The piston of a door closer holds two ball valves in its front face, and each needs a small part to close its pocket. Both pockets start 6.0 mm in diameter and 4 mm deep, then step down to 5 mm. Both balls are 4 mm. In one pocket a spring presses the ball outward with 29 N onto this part, which must seal and let the ball lift at about 7.6 MPa. In the other the ball is free: when oil presses inward it must reach the ball and seat it deeper in the pocket, and when oil flowing outward carries the ball back against this part, it must still pass. The same part should serve both pockets, at 400,000 a year. It works in hydraulic oil and must stay put without being reached again.

The opening pressure fixes the hole: 29 N at 7.6 MPa needs 3.8 mm², which is a 2.2 mm bore. Its plain end makes a sharp round seat for the relief ball.

For the other pocket I turn the same bush round. That end has a slot 1.5 mm wide and 1.5 mm deep straight across it, so a ball resting on the hole cannot shut it. The two sides of the slot give 4.5 mm², more than the bore itself.

The bush is 4 mm long, flush with the piston's face when it meets the pocket's step. Its chamfer leaves hardly any contact there, so a press fit must hold it. A diameter of 6.025 mm gives ample grip for the spring's 29 N and some 190 N of oil pressure, and 0.5 mm chamfers at both ends start it straight either way round. Low-carbon C10C wire is cold headed, pierced and slotted, and the outside is then ground centreless, because heading alone would not hold the press fit.

The model, in FreeCAD:

```python
"""Valve bush. Plain end inward it seats the relief ball; slotted end inward it cages the check ball"""

import FreeCAD as App
import Part
from FreeCAD import Vector

PRESS = 0.025
VALVE_BUSH_D, VALVE_BUSH_L, VALVE_BORE, VALVE_SLOT = 6, 4, 2.2, 1.5

bottom = Vector(0, 0, -VALVE_BUSH_L / 2)
bush = Part.makeCylinder((VALVE_BUSH_D + PRESS) / 2, VALVE_BUSH_L, bottom)
rims = [e for e in bush.Edges if isinstance(e.Curve, Part.Circle)]
bush = bush.makeChamfer(0.5, rims)
bore = Part.makeCylinder(VALVE_BORE / 2, VALVE_BUSH_L, bottom)
slot = Part.makeBox(
    2 * VALVE_BUSH_D,
    VALVE_SLOT,
    2 * VALVE_SLOT,
    Vector(-VALVE_BUSH_D, -VALVE_SLOT / 2, VALVE_BUSH_L / 2 - VALVE_SLOT),
)

result = bush.cut(bore).cut(slot)
Part.show(result)
```
